Please design the upper mount for a linear actuator that raises and lowers equipment under a cleaning robot. The actuator hangs from the underside of a 6 mm steel shelf and must rock a few degrees fore and aft as it works.

Datum: the shelf's underside, at the centre of an 8 mm hole that is already in it. The actuator's eye is 27 mm wide and 20 mm in diameter. Its housing is 40 mm wide, and starts 15 mm below the eye's centre. Its hardened 8 mm pin lies crosswise, 20 mm below the shelf, and is made for a mount 34 mm wide over the outside. The actuator pushes or pulls 750 N in normal use and 1,000 N at its peak. The place is under a roof but damp. We build two into each robot, so 4,000 a year.

Two cheeks must hold one pin in line. If they were separate lugs, welding could pull them apart, so the mount is a single channel: laser-cut from 3 mm S235, bent to a U, its pin holes reamed to 8.1 mm, then welded by its back and powder coated. The pin holes are plugged for coating: a coat of 0.06 to 0.08 mm would narrow them to 7.98 mm or less, and the pin would jam.

With 34 mm outside, 3 mm cheeks leave 28 mm between them, which gives the eye 0.5 mm each side. The pin presses on the holes with 1,000 / (2 × 8 × 3) = 21 MPa, so thicker sheet would gain nothing.

From the pin to the inside of the back there are 17 mm. The eye's radius is 10 mm, so it can rock freely. The cheeks run 12 mm past the pin and have 8 mm corners. That leaves 3 mm to the actuator's housing, and still 2.4 mm when it rocks 5 degrees. An 8 mm hole in the back matches the one in the shelf; a pin through both places the clevis for welding.

CAD program (build123d, mm):

```python
"""Clevis. Takes the eye of an actuator; a pin through its back places it under the shelf for welding.
Drawn upside down: its back lies on z = 0, the shelf's underside, and z points down from there."""

import math
from build123d import *

X = Vector(1, 0, 0)
Z = Vector(0, 0, 1)
JIG_HOLE = 8
CLEVIS, CLEVIS_SHEET, CLEVIS_PIN, PIN_D = (34, 30), 3, 20, 8


def peg(at, way, d, length, draft=0.0):
    """A round body from a point along a way; with draft it widens as it goes."""
    plane = Plane(at, z_dir=way)
    if not draft:
        return Solid.make_cylinder(d / 2, length, plane)
    return Solid.make_cone(d / 2, d / 2 + length * math.tan(math.radians(draft)), length, plane)


def channel(width, height, thickness, radius):
    """The section of a bent U, standing on its web."""
    with BuildSketch() as section:
        Rectangle(width, height, align=(Align.CENTER, Align.MIN))
        fillet(section.vertices().group_by(Axis.Y)[0], radius + thickness)
        with Locations((0, thickness)):
            RectangleRounded(width - 2 * thickness, 3 * height, radius, align=(Align.CENTER, Align.MIN), mode=Mode.SUBTRACT)
    return section.sketch


top = CLEVIS_PIN + 12
with BuildPart() as part:
    with BuildSketch(Plane.XZ):
        add(channel(CLEVIS[0], top, CLEVIS_SHEET, CLEVIS_SHEET))
    extrude(amount=CLEVIS[1] / 2, both=True)
    fillet(part.edges().filter_by(Axis.X).group_by(Axis.Z)[-1], 8)
    add([peg((-CLEVIS[0], 0, CLEVIS_PIN), X, PIN_D + 0.1, 2 * CLEVIS[0]), peg((0, 0, 0), Z, JIG_HOLE, CLEVIS_SHEET)], mode=Mode.SUBTRACT)

result = part.part
```
